In a robot leg of adjustable length, an aluminium bar of 35 × 15 mm slides by hand in a channel 39.2 mm wide and 19.2 mm high. Two of these parts, one on each side wall, guide it dry and without rattle. A cap 3 mm thick closes the channel and has a notch 14 mm long, its middle 60 mm from the channel's mouth, which can keep the part from creeping out. At the longest setting only 38 mm of the bar's full edge is inside, and it then carries 50 N m across its width or 21 N m across its thickness. The product needs 400 a year.

Aluminium on aluminium would gall without grease, so the liner is acetal, which slides dry. It is milled from sheet.

A groove 15.16 mm wide takes the bar's edge and leaves 2 mm of acetal behind it. Two liners then give the bar 0.2 mm of play across its width. Across its thickness it has 0.16 mm in the groove, and the liner, 19.16 mm high, has 0.04 in the channel: 0.2 mm in all.

The pressure is highest with 38 mm engaged. Across the width it is 6 × 50,000 / (15 × 38²) = 14 MPa. Sideways only the groove's lips hold, 2.4 mm on each edge: 6 × 21,000 / (4.8 × 38²) = 18 MPa. Acetal bears both.

The liner is 120 mm long. An ear 13.7 mm long stands in the cap's notch and holds it lengthwise, so the liner needs no screws. Round reliefs beside the ear give the cutter room and let the liner's edge seat flat.

The model, in build123d:

```python
"""Slide liner."""

import math
from build123d import *

CHANNEL_Z = 23.4
RAIL_Z = 42.6
LINK_CAP_T = 3
SLIDER_W = 35
SLIDER_T = 15
CHANNEL_W = 39.2
LINER_L = 120
LINER_T = 4.5
LINER_EAR = 14
SUB = Mode.SUBTRACT


def outline(corners):
    """A face through corners (x, y) or (x, y, radius)."""
    arcs = []
    for before, here, after in zip(corners[-1:] + corners[:-1], corners, corners[1:] + corners[:1]):
        at, r = Vector(*here[:2]), here[2] if len(here) > 2 else 0
        back, on = (Vector(*before[:2]) - at).normalized(), (Vector(*after[:2]) - at).normalized()
        half = math.acos(max(-1, back.dot(on))) / 2
        arcs.append((at + back * (r / math.tan(half)), at + (back + on).normalized() * (r / math.sin(half) - r), at + on * (r / math.tan(half))) if r else (at, None, at))
    edges = []
    for (start, middle, end), following in zip(arcs, arcs[1:] + arcs[:1]):
        if middle is not None:
            edges.append(Edge.make_three_point_arc(start, middle, end))
        if (following[0] - end).length > 1e-6:
            edges.append(Edge.make_line(end, following[0]))
    face = Face(Wire(edges))
    return face if face.normal_at().Z > 0 else -face


def oblong(x0, y0, x1, y1, r=0):
    return outline([(x0, y0, r), (x1, y0, r), (x1, y1, r), (x0, y1, r)])


def slot(a, b, width):
    length, angle = math.dist(a, b), math.degrees(math.atan2(b[1] - a[1], b[0] - a[0]))
    return Pos(*a) * Rot(0, 0, angle) * oblong(-width / 2, -width / 2, length + width / 2, width / 2, width / 2)


def pad(faces, z0, z1, mode=Mode.ADD, on=Plane.XY):
    """Extrudes faces from z0 to z1 along the plane's normal, in the part that is being built."""
    faces = faces if isinstance(faces, list) else [faces]
    extrude([on.offset(z0).location * face for face in faces], z1 - z0, dir=on.z_dir, mode=mode)


half, ear = (RAIL_Z - CHANNEL_Z) / 2 - 0.02, LINER_EAR / 2 - 0.15
with BuildPart() as liner:  # z runs from the rail's face toward the slider
    pad([oblong(-LINER_L / 2, -half, LINER_L / 2, half), oblong(-ear, -half - LINK_CAP_T, ear, -half)], 0, LINER_T)
    pad([slot((s * (ear + 1.6), -half - LINK_CAP_T), (s * (ear + 1.6), -half), 3.2) for s in (1, -1)], 0, LINER_T, SUB)  # room for the cutter
    pad(oblong(-LINER_L, -SLIDER_T / 2 - 0.08, LINER_L, SLIDER_T / 2 + 0.08), (CHANNEL_W - SLIDER_W) / 2 - 0.1, LINER_T, SUB)

result = liner.part
```
